Design the first bone of a finger for a child's prosthetic hand. Neighbouring fingers are 17.5 to 19 mm apart at the knuckles.

Origin at the knuckle, X to the tip, Z to the back, finger straight:
1. A steel bracket at X 0 and a steel tip frame at X 27, each 7 mm wide, hinge on 2.45 mm pins, 13 mm long, with a 3.3 mm knurl over the first 3 mm. Both joints bend 90°. No pin may show on the thumb side.
2. A link 1.5 mm thick, with 4.4 mm eyes, runs mid-finger from X 4.3, Z 2.5 to X 29.5, Z -4.3.
3. The bracket stops the straight finger against a 2 x 12 mm steel pin at X 5.6, Z -0.7.
4. A 0.5 mm spring round each hinge needs a seat for a 10.5 mm leg.
5. A 0.8 mm cord comes from X -9, Z -8 and leaves over a roller at X 29.5, 1.65 mm off centre toward the little finger. It draws the knuckle to 70 to 76°.
6. A rubber pad, 7.5 x 10 mm, faces the palm.
7. Load: 10 N backward at X 58.5. Yearly: 900.

Slots, forks and a cord tunnel cross inside a piece the size of a thumb joint, so I sinter it in PA12 and finish only the holes that matter.

It is 15 mm wide, leaving about 3 to 4 mm to the next finger at the knuckle. Both forks are 7.6 mm wide over the 7 mm steel, with cheeks of 3.7 mm. Pivot holes enter from the little-finger side, 3.2 mm wide to grip the knurl, then 2.5 mm, and stop 1.5 mm short of the far face. They are printed under size and reamed.

A shelf across the root fork beds the stop pin along its length. Through the link, the end joint's 10 x 31.5 = 315 N mm adds to the push's 585, so the pin sees 900 / 5.6 = 161 N, about 7 MPa averaged over 2 x 12 mm.

The cord runs through a 1.3 mm way under the pad's flat seat. Both ends open in bells of 2.5 mm radius. The knuckle's bell turns the cord 64°, about what it needs at the end of its pull. If the finger is pushed on to 90°, the cord touches the bell's lip, but it is slack by then. The link has a slot 2.1 mm wide.

The model, in build123d:

```python
"""Finger segment."""

import math
from bisect import bisect
from itertools import accumulate
from build123d import *

FINGER_L, LITTLE_L, THUMB_L = 27, 25, 33
LONG_TIP, SHORT_TIP, THUMB_TIP = 31.5, 27.5, 26.5
DIGITS = {
    "index": ((69.5, 28.5, 9.5), (-6, 4, 6), FINGER_L, SHORT_TIP, -1),
    "middle": ((71.5, 9.5, 11.5), (2, 2, -6), FINGER_L, LONG_TIP, -1),
    "ring": ((69.5, -9, 10), (4, 3, -4), FINGER_L, LONG_TIP, -1),
    "little": ((64.5, -26.5, 8.5), (5.5, 4.5, 0), LITTLE_L, SHORT_TIP, 1),
    "thumb": ((34.5, 9, -42), (172, -8.5, -56.5), THUMB_L, THUMB_TIP, -1),
}
BENDS = {"index": (15, 70), "middle": (15, 76), "ring": (15, 76), "little": (15, 71), "thumb": (9, 52)}
SHEET, BEND_R, CHANNEL_W = 1, 1, 7
BRACKET_TOP = 7
BRACKET_HUB = 3.5
FRAME_TOP = 4.6
LINK_ARM, LINK_ROOT_ANGLE, LINK_TIP_ANGLE = 5, 30, 60
LINK_T = 1.5
LINK_EYE_R = 2.2
PIVOT_HOLE = 2.5
PIVOT_FAR = 6
PIVOT_SEAT = 3.2
STOP_PIN = (5.6, -0.7)
STOP_PIN_L = 12
STOP_PIN_HOLE = 2.05
CROSS_HOLE = 2
SIDE_PLAY = 0.3
REAMER_SHORT = 0.5
SEGMENT_W, LITTLE_W, THUMB_W, KNUCKLE_R, JOINT_R = 15, 14, 16, 6.5, 5.3
ROOT_FORK, TIP_FORK, TIP_NOTCH = 8.2, 7.8, 3.4
FINGER_PAD_X = 12.7
THUMB_PAD_X = 16.5
PAD_L = 7.5
PAD_W = 10
PAD_SEAT = -5.8
THUMB_PAD_W = 12
CORD_WAY_D = 1.3
CORD_Y = 1.65
CORD_Z = -3.7
BELL_R, THUMB_BELL_R, BELL_RISE, FAR_BELL_RISE = 2.5, 5, 1.4, 0.35
WIRE = 0.5
COIL_R = 1.85
COIL_TURNS = 8
COIL_PITCH = 0.53
STEEL_LEG = 10
SEAT_LEG = 10.5


def spot(frame, *p):
    return (frame * Pos(*p)).position


def polar(r, degrees):
    return r * math.cos(math.radians(degrees)), r * math.sin(math.radians(degrees))


ROOT_PIN, TIP_PIN = polar(LINK_ARM, LINK_ROOT_ANGLE), polar(LINK_ARM, -LINK_TIP_ANGLE)


def bent(name):
    return BENDS[name][0]


def link_length(name):
    return math.dist(ROOT_PIN, (DIGITS[name][2] + TIP_PIN[0], TIP_PIN[1]))


def linkage(name, knuckle):
    """The middle joint's angle, and the link's droop in the first segment, at a knuckle angle."""
    length, (ax, az) = DIGITS[name][2], polar(LINK_ARM, LINK_ROOT_ANGLE + knuckle)
    span = math.hypot(length - ax, az)
    arm = 180 + math.degrees(math.atan2(az, length - ax) - math.acos((span**2 + LINK_ARM**2 - link_length(name) ** 2) / (2 * span * LINK_ARM)))
    bx, bz = polar(LINK_ARM, -arm)
    return arm - LINK_TIP_ANGLE, math.degrees(math.atan2(az - bz, length + bx - ax))


def leg_rise(web):
    """The angle at which a spring's leg seats in the bend under a channel's web."""
    aside = COIL_TURNS * COIL_PITCH / 2 - (CHANNEL_W / 2 - SHEET - BEND_R)
    high = web - SHEET - BEND_R + math.sqrt((BEND_R - WIRE / 2) ** 2 - aside**2)
    return math.degrees(math.asin(high / math.hypot(STEEL_LEG, COIL_R)) - math.atan2(COIL_R, STEEL_LEG))


def in_segment(name):
    """Where the tip, the link and both springs lie in a digit's first segment."""
    middle, droop = linkage(name, bent(name))
    ax, az = polar(LINK_ARM, LINK_ROOT_ANGLE + bent(name))
    tip = Pos(DIGITS[name][2], 0, 0) * Rot(0, middle, 0)
    return {"segment": Pos(), "tip": tip, "link": Pos(ax, 0, az) * Rot(0, droop, 0),
            "root spring": Rot(0, leg_rise(BRACKET_TOP) - bent(name), 0), "tip spring": tip * Rot(0, -leg_rise(FRAME_TOP), 0) * Rot(0, 0, 180)}


def eased(rows, steps, s):
    """The row at s, on curves that pass through the given rows and never overshoot them."""
    rates = [[(v - u) / h for u, v in zip(a, b)] for a, b, h in zip(rows, rows[1:], steps)]
    slopes = [rates[0], *([2 * p * q / (p + q) if p * q > 0 else 0 for p, q in zip(a, b)] for a, b in zip(rates, rates[1:])), rates[-1]]
    k = 0
    while k < len(steps) - 1 and s > steps[k]:
        s, k = s - steps[k], k + 1
    t, h = s / steps[k], steps[k]
    return [(1 + 2 * t) * (1 - t) ** 2 * a + t * (1 - t) ** 2 * h * p + t * t * (3 - 2 * t) * b + t * t * (t - 1) * h * q for a, b, p, q in zip(rows[k], rows[k + 1], slopes[k], slopes[k + 1])]


def row_at(rows, x):
    return eased(rows, [b[0] - a[0] for a, b in zip(rows, rows[1:])], x - rows[0][0])


def evenly(rows, count, apart=math.dist):
    """Rows at even steps along a fine list of rows: a loft through uneven sections bulges."""
    run = [0, *accumulate(apart(a, b) for a, b in zip(rows, rows[1:]))]
    spots = [(min(bisect(run, s := run[-1] * k / (count - 1)), len(rows) - 1) - 1, s) for k in range(count)]
    return [[p + (q - p) * (s - run[i]) / (run[i + 1] - run[i]) for p, q in zip(rows[i], rows[i + 1])] for i, s in spots]


def oval(a, b, n0, n1, count=24):
    """Points round an oval of half sizes a and b. Fullness 2 is an ellipse, 6 nearly square."""
    fine = []
    for turn in range(-90, 271):
        c, s = polar(1, turn)
        n = n1 if c > 0 else n0
        fine.append(polar((abs(c) ** n + abs(s) ** n) ** (-1 / n), turn))
    return [(a * p, b * q) for p, q in evenly(fine, count + 1)[:-1]]


def skin(rings):
    return Solid.make_loft([Wire([Edge.make_spline(r, periodic=True, parameters=list(range(len(r) + 1)))]) for r in rings])


def body(rows, start=None, end=None, count=20, around=24):
    """A smooth solid along X through rows. start and end are (depth, narrowing) of a rounded end: 1 gives a dome, less a barrel about Y."""
    fine = []
    for k in range(201):
        x, y0, y1, z0, z1, n0, n1, *belly = row_at(rows, rows[0][0] + (rows[-1][0] - rows[0][0]) * (1 - math.cos(k * math.pi / 200)) / 2)
        a, b = (y1 - y0) / 2, (z1 - z0) / 2
        below = 1 + sum(belly) / b
        for how, left in ((start, x - rows[0][0]), (end, rows[-1][0] - x)):
            if how and left < how[0]:
                f = math.sqrt(1 - 0.985 * (1 - left / how[0]) ** 2)
                a, b = a * (1 - how[1] * (1 - f)), b * f
        fine.append((x, a, b, (y0 + y1) / 2, (z0 + z1) / 2, below, n0, n1))
    return skin([[Vector(x, y + p, z + q * (below if q < 0 else 1)) for p, q in oval(a, b, *n, around)] for x, a, b, y, z, below, *n in evenly(fine, count, lambda p, q: math.dist(p[:3], q[:3]))])


def block(x0, x1, y0, y1, z0, z1):
    return Solid.make_box(abs(x1 - x0), abs(y1 - y0), abs(z1 - z0), Plane((min(x0, x1), min(y0, y1), min(z0, z1))))


def rod(d, a, b):
    way = Vector(b) - Vector(a)
    return Solid.make_cylinder(d / 2, way.length, Plane(Vector(a), z_dir=way))


def bell_length(r, rise):
    return math.sqrt(r**2 - (r - rise) ** 2)


def fairlead(bore, length, *bells):
    """A cord's way along Z, which opens at both ends in a bell of (radius, rise)."""
    (r0, rise0), (r1, rise1) = bells
    with BuildPart() as way:
        with BuildSketch(Plane.XZ):
            with BuildLine():
                first = RadiusArc((bore / 2 + rise0, 0), (bore / 2, bell_length(r0, rise0)), r0)
                last = RadiusArc((bore / 2, length - bell_length(r1, rise1)), (bore / 2 + rise1, length), r1)
                Line(first @ 1, last @ 0)
                Polyline(last @ 1, (0, length), (0, 0), first @ 0)
            make_face()
        revolve(axis=Axis.Z)
    return way.part


def pin_side(name):
    """Pins go in from the little-finger side, which for the thumb is its own +Y."""
    return 1 if name == "thumb" else -1


def pad_x(name):
    return THUMB_PAD_X if name == "thumb" else FINGER_PAD_X


def half_width(name):
    return {"thumb": THUMB_W, "little": LITTLE_W}.get(name, SEGMENT_W) / 2


def cord_spots(name):
    """In a first segment: both ends of the cord's straight way under the pad."""
    return [Vector(pad_x(name) + end * (FINGER_PAD_X - ROOT_FORK), DIGITS[name][4] * CORD_Y, CORD_Z) for end in (-1, 1)]


def bell_r(name):
    return THUMB_BELL_R if name == "thumb" else BELL_R


def pad_outline(name):
    with BuildSketch() as outline:
        RectangleRounded(PAD_L, THUMB_PAD_W if name == "thumb" else PAD_W, 1.5)
    return outline.sketch


name = "index"
stock = 0.0

length, inside, pad = DIGITS[name][2], in_segment(name), pad_x(name)
w, fork, entry = half_width(name), CHANNEL_W / 2 + SIDE_PLAY, pin_side(name)
mouth, far = cord_spots(name)
rows = [(-KNUCKLE_R, -w, w, -KNUCKLE_R, KNUCKLE_R, 5, 5), (3, -w, w, -KNUCKLE_R, KNUCKLE_R, 4.6, 4.6), (length * 0.6, 0.5 - w, w - 0.5, -6, 5, 3.4, 3.4),
        (length, -w, w, -JOINT_R, JOINT_R, 4.4, 4.4), (length + JOINT_R, -w, w, -JOINT_R, JOINT_R, 4.6, 4.6)]
with BuildPart() as phalanx:
    add(body(rows, (KNUCKLE_R, 0.17), (JOINT_R, 0.17), 26))
    # Flat seat of the pad
    add(block(pad - PAD_L / 2 - 0.1, pad + PAD_L / 2 + 0.1, -10, 10, -10, PAD_SEAT), mode=Mode.SUBTRACT)
    extrude(pad_outline(name).moved(Pos(pad, 0, PAD_SEAT)), 3)
    # Fork over the bracket; its shelf beds the stop pin from cheek to cheek and meets the bracket's heel
    add(block(-10, ROOT_FORK, -fork, fork, -10, 10), mode=Mode.SUBTRACT)
    add(block(BRACKET_HUB + SIDE_PLAY, ROOT_FORK + 1, -fork - 1, fork + 1, -BRACKET_HUB, STOP_PIN[1]))
    # Fork over the tip frame, long on the palm side, the slots before and behind the pad, and the way of the link
    add(block(length - TIP_NOTCH, length + 10, -fork, fork, -10, 10), mode=Mode.SUBTRACT)
    add(block(length - TIP_FORK, length, -fork, fork, -10, 1.3), mode=Mode.SUBTRACT)
    add(block(far.X, length, -2.8, 2.8, -10, -1), mode=Mode.SUBTRACT)
    add(block(0, mouth.X, -2.8, 2.8, -10, -BRACKET_HUB), mode=Mode.SUBTRACT)
    add(block(0, length, -LINK_T / 2 - SIDE_PLAY, LINK_T / 2 + SIDE_PLAY, -LINK_EYE_R - 0.2, LINK_EYE_R + 0.2).moved(inside["link"]), mode=Mode.SUBTRACT)
    # Seats for the springs' legs
    for spring in ("root spring", "tip spring"):
        add(block(0, SEAT_LEG + 0.5, 0, CHANNEL_W / 2 - SHEET, COIL_R - 2.2, COIL_R + WIRE / 2).moved(inside[spring]), mode=Mode.SUBTRACT)
    # Blind holes of the pivots and the stop pin, and the way in for the link's root pin
    for x in (0, length):
        for d, start, end in ((PIVOT_SEAT - stock, -10, 0), (PIVOT_HOLE - stock, 0, PIVOT_FAR - REAMER_SHORT), (PIVOT_HOLE, PIVOT_FAR - REAMER_SHORT, PIVOT_FAR)):
            add(rod(d, (x, -entry * start, 0), (x, -entry * end, 0)), mode=Mode.SUBTRACT)
    add(rod(STOP_PIN_HOLE - stock, (STOP_PIN[0], entry * 10, STOP_PIN[1]), (STOP_PIN[0], -entry * STOP_PIN_L / 2, STOP_PIN[1])), mode=Mode.SUBTRACT)
    add(rod(CROSS_HOLE + 0.3, spot(inside["link"], 0, 0, 0), spot(inside["link"], 0, entry * 10, 0)), mode=Mode.SUBTRACT)
    # The cord's way. It turns on a polished bell at each end: toward the palm at the knuckle, toward the back at the roller
    way = fairlead(CORD_WAY_D, far.X - mouth.X, (bell_r(name), BELL_RISE), (BELL_R, FAR_BELL_RISE)).moved(Pos(mouth) * Rot(0, 90, 0) * Rot(0, 0, 180))
    add(way.cut(block(0, pad, -w, w, -BRACKET_HUB, 0).cut(rod(CORD_WAY_D, mouth, far))), mode=Mode.SUBTRACT)

result = phalanx.part
```
